A carriage runs inside a beam behind a fixed cover, and this part connects it to a vertical unit in front, passing round the cover as it travels. Taking the carriage's front face and mid-height as zero: the beam's slot spans -36 to +36 mm in height and its front face is 4 mm forward, the cover fills 15 to 21 mm forward and -31 to +37 mm in height, and the vertical unit's 94 mm wide back face lies 24 mm forward. Seen from the front, that unit's four M5 screws come 8 mm left and 32 mm right of the middle, 38 mm below and 44 mm above it, and its back has 10 mm holes in line with the belt screws. The carriage has two 6 mm dowels at ±36 mm across, four M5 threads at ±22 mm across and ±23 mm in height, and two belt screws at ±6 mm across and 15 mm below the middle must stay reachable from the front; the load is 100 N acting 130 mm forward, and 300 are made yearly.

The cover is fixed along the whole beam, so the connection must split above and below it. I mill a C-shaped block from 6061-T6, 94 mm wide like the unit it carries.

A neck 62 mm high passes the slot with 5 mm above and below. In front of the beam it widens to an 8 mm back plate, which clears the beam by 2 mm and the cover by 1 mm. Two ears, each 10 mm high, reach forward 2 mm clear of the cover's edges.

Four M5 screws and the two dowels hold the neck to the carriage. Four M5 threads in the ears take the vertical unit, 82 mm apart in height. The load acts 106 mm ahead of that face, so the upper pair carries 100 x 106/82 = 129 N. Two 10 mm holes let a key through to the belt screws, but the cover lies across their line: it must first be unscrewed at its ends and drawn out endways. The vertical unit's head, front cover and carriage stand in the way too, so that unit must also be stripped to its body: on the assembled machine the belt screws are not reachable from the front.

The part in CadQuery (millimetres):

```python
"""X yoke. The brief's zero lies at y = 380, z = 433 here; forward is -Y and up is +Z."""

import math
import cadquery as cq

CLEARANCE = 5.5
COUNTERBORE = 10
LEAD_IN = 0.5
DOWEL_SLIP = 6.02

TEETH = 20
BELT_PITCH = 3
PITCH_R = TEETH * BELT_PITCH / (2 * math.pi)
BACK_R = PITCH_R + 0.8
ANCHOR_T = 9.5
BEAM_MID = 433
CARRIAGE_Y = 380
YOKE_Y, YOKE_Z, YOKE_EAR = (366, 374), (390, 482), 10
NECK_Z = (BEAM_MID - 31, BEAM_MID + 31)
ACCESS_D = 10  # the belt is unscrewed through Z body and yoke
Z_W = 94
Z_BODY_Y = 356

# Tapped holes: blind and 1.5 pitches past the tip
THREAD_D, THREAD_DEPTH = 5, 9.5
CORE_D, CORE_DEPTH = 4.2, 11.5

yoke = (
    cq.Workplane("YZ")
    .polyline([
        (Z_BODY_Y, YOKE_Z[0]),
        (YOKE_Y[1], YOKE_Z[0]),
        (YOKE_Y[1], NECK_Z[0]),
        (CARRIAGE_Y, NECK_Z[0]),
        (CARRIAGE_Y, NECK_Z[1]),
        (YOKE_Y[1], NECK_Z[1]),
        (YOKE_Y[1], YOKE_Z[1]),
        (Z_BODY_Y, YOKE_Z[1]),
        (Z_BODY_Y, YOKE_Z[1] - YOKE_EAR),
        (YOKE_Y[0], YOKE_Z[1] - YOKE_EAR),
        (YOKE_Y[0], YOKE_Z[0] + YOKE_EAR),
        (Z_BODY_Y, YOKE_Z[0] + YOKE_EAR),
    ])
    .close()
    .extrude(Z_W / 2, both=True)
)

# Yoke screws and belt access, from the front of the web
yoke = (
    yoke.copyWorkplane(cq.Workplane("XZ", origin=(0, YOKE_Y[0], BEAM_MID)))
    .rarray(44, 46, 2, 2)
    .cboreHole(CLEARANCE, COUNTERBORE, 5.5)
    .pushPoints([(x, -(BACK_R + ANCHOR_T / 2)) for x in (-6, 6)])
    .hole(ACCESS_D)
)

# Z body screws, in the ears
yoke = (
    yoke.copyWorkplane(cq.Workplane("XZ", origin=(12, Z_BODY_Y, sum(YOKE_Z) / 2)))
    .rarray(40, YOKE_Z[1] - YOKE_Z[0] - YOKE_EAR, 2, 2)
    .hole(THREAD_D, THREAD_DEPTH)
    .rarray(40, YOKE_Z[1] - YOKE_Z[0] - YOKE_EAR, 2, 2)
    .hole(CORE_D, CORE_DEPTH)
)

# Dowel holes, each with its lead-in, from the carriage side
yoke = (
    yoke.copyWorkplane(cq.Workplane("ZX", origin=(0, CARRIAGE_Y, BEAM_MID)))
    .pushPoints([(0, -36), (0, 36)])
    .cskHole(DOWEL_SLIP, DOWEL_SLIP + 2 * LEAD_IN, 90)
)

result = yoke
```
